Fitters turn a 280 kg engine by hand on this round table, which stands on a pallet.

Datum: the turning axis; x across, y along the pallet.

- Below: a slewing ring 250 mm across, with eight M8 threads on a 228 mm circle, the first on +x.
- Above, bolted: two post feet, 105 mm across, at (-250, -10) and (70, -120). Each has four M8 screws on an 80 mm circle, at 45°.
- Above, welded: three post feet, 115 mm across, at (322, 0), (-60, 298) and (120, 298). The last two carry 2 kN together.
- A locking plunger with an M20 × 1.5 thread, 345 mm from the axis, 30° from +x toward -y.
- The pallet is 766 mm wide; the table must not pass its edges as it turns.
- 240 a year.

The outermost welded foot reaches 322 + 57.5 = 379.5 mm from the axis. A disc of 760 mm just holds it and still turns within the pallet's width.

The two feet at y = 298 overhang the slewing ring's edge by 173 mm. If only a strip as wide as the ring bent under their 2 kN, 15 mm plate would see 2,000 × 173 / 9,375 = 37 MPa. Mild steel S235 takes that without ribs, and 15 mm also gives the M8 and M20 threads enough length.

One bolted foot covers a screw of the slewing ring. All eight are therefore countersunk, and the table goes on before that foot.

The disc is laser cut, then drilled, countersunk and tapped. The drill makes the 6.8 mm holes for the M8 threads: they are less than half as wide as the plate is thick, too small for a clean laser cut. The plunger's thread goes right through, so the pin can reach down to the pallet.

The part in CadQuery (millimetres):

```python
"""Table."""

import math
import cadquery as cq

CLEAR = {3: 3.4, 4: 4.5, 5: 5.5, 6: 6.6, 8: 9, 10: 11}  # ISO 273 clearance holes
SINK = 2.24  # ISO 10642 head, in thread diameters
TABLE_D = 760
TABLE_T = 15
RING_OUTER = 228
INDEX_R = 345
INDEX_ANGLE = -30
INDEX_THREAD = (20, 33)
STANDS = [(-250, -10), (70, -120)]
STAND_BOLTS = 80


def circle(d, count, first=0):
    return [(d / 2 * math.cos(a), d / 2 * math.sin(a)) for a in (math.radians(first + k * 360 / count) for k in range(count))]


INDEX_SPOTS = circle(2 * INDEX_R, 4, INDEX_ANGLE)
FOOT_BOLTS = [(x + u, y + v) for x, y in STANDS for u, v in circle(STAND_BOLTS, 4, 45)]

table = (
    cq.Workplane("XY")
    .circle(TABLE_D / 2)
    .extrude(TABLE_T)
    .faces(">Z")
    .workplane(origin=(0, 0, TABLE_T))
    .pushPoints(circle(RING_OUTER, 8))
    .cskHole(CLEAR[8], SINK * 8, 90)
    .pushPoints(FOOT_BOLTS)
    .hole(8)
    .pushPoints(INDEX_SPOTS[:1])
    .hole(INDEX_THREAD[0])
)

result = table
```
